Each end of a plug-in card has a hand lever that forces the card into its shelf. Design the bracket that carries the lever's pivot. One shape should serve both ends: 6,000 a year.

Datum: pivot axis at x = 0, y = 0; x outward, y back, z up from the card's lower line; mm.
- Lever hub: 4.2 thick, centred on z 11.7, plus 0.6 above it for a spring washer. Toward the card's middle it sweeps a radius of 8.7.
- Pivot pin: 3 in diameter, 16 long, M3 thread at its upper end, fitted from below.
- Supporting sheet's top at z 2, with a 3.4 hole at x -7.5, countersunk for an M2.5 screw.
- Board's underside at z 6, with 3.2 holes at x -19 and -32. The board ends at x -14.8 beside the pivot.
- Front wall's rear face at y -4.9, with 3.4 holes at x -12.05, z 7.2 and 16.2, countersunk for the same M2.5 screws.
- Rear limit: y 5.

The pivot carries about 250 N forward or back.

The pivot's 250 N has to reach the board through a short, stiff piece, so this is steel. Every feature except the holes fits one section, seen from the front. At 6,000 a year that suits pressing from powder: one section, 9.8 mm deep, with 0.4 mm corner radii, then sintered. The holes run across the pressing direction or are tapped, so they are drilled afterwards.

A fork holds the hub between z 9.6 and 14.4, which is 4.2 mm plus the washer's 0.6 mm. Its lugs are 5.9 and 5.3 mm thick and support the pin on both sides. The lower bore is 3.1 mm and the upper one is tapped M3, so the pin screws in from below.

The spine starts 9.8 mm from the pivot, 1.1 mm outside the hub's sweep. It is 4.5 mm wide and takes both screws from the front. A foot 4 mm thick fills the space between sheet and board, with two M3 threads for the board. An M2.5 thread nearer the pivot takes the sheet's screw. Turned by 180°, the same piece fits the other end.

The part in FreeCAD (millimetres):

```python
"""Lever holder."""

import FreeCAD as App
import Part
from FreeCAD import Vector

BOARD_Z = 6
CARRIER_T = 1
FACE_H = 23.4
FACE_T = 1
HOLDER_D, HOLDER_END, SPINE_X, LUG_X, PIN_L = 9.8, -35.5, (-14.3, -9.8), 4, 16
PIVOT_D = 3
HUB_W = 4.2
FORK = (FACE_H - HUB_W) / 2, (FACE_H + HUB_W) / 2 + 0.6  # its inner faces, with room for a wave washer
HOLDER_TOP, HOLDER_UNDER, HOLDER_FRONT = (-19, -32), -7.5, (-4.5, 4.5)  # its screws: x through board and carrier, z through the face


def holder_profile():
    """A fork for the lever's hub, on a foot that lies between carrier and board."""
    foot, low, (under, over), top = FACE_T + CARRIER_T, (FACE_H - PIN_L) / 2, FORK, (FACE_H + PIN_L) / 2
    corners = [(HOLDER_END, foot), (-LUG_X, foot), (-LUG_X, low), (LUG_X, low), (LUG_X, under), (SPINE_X[1], under), (SPINE_X[1], over), (LUG_X, over),
               (LUG_X, top), (SPINE_X[0], top), (SPINE_X[0], BOARD_Z), (HOLDER_END, BOARD_Z)]
    points = [Vector(x, -HOLDER_D / 2, z) for x, z in corners]
    return Part.Face(Part.makePolygon(points + points[:1]))


holder = holder_profile().extrude(Vector(0, HOLDER_D, 0))
holder = holder.makeFillet(0.4, [e for e in holder.Edges if abs(e.tangentAt(e.FirstParameter).y) > 0.99])
holder = holder.cut(Part.makeCylinder(PIVOT_D / 2 + 0.05, FORK[0]))
holder = holder.cut(Part.makeCylinder(PIVOT_D / 2, FACE_H))  # tapped in the upper lug
for d, places in (3, HOLDER_TOP), (2.5, [HOLDER_UNDER]):
    for x in places:
        holder = holder.cut(Part.makeCylinder(d / 2, FORK[0], Vector(x, 0, 0)))
for z in HOLDER_FRONT:
    start = Vector(sum(SPINE_X) / 2, -HOLDER_D / 2, FACE_H / 2 + z)
    holder = holder.cut(Part.makeCylinder(1.25, HOLDER_D, start, Vector(0, 1, 0)))

result = holder
Part.show(result)
```
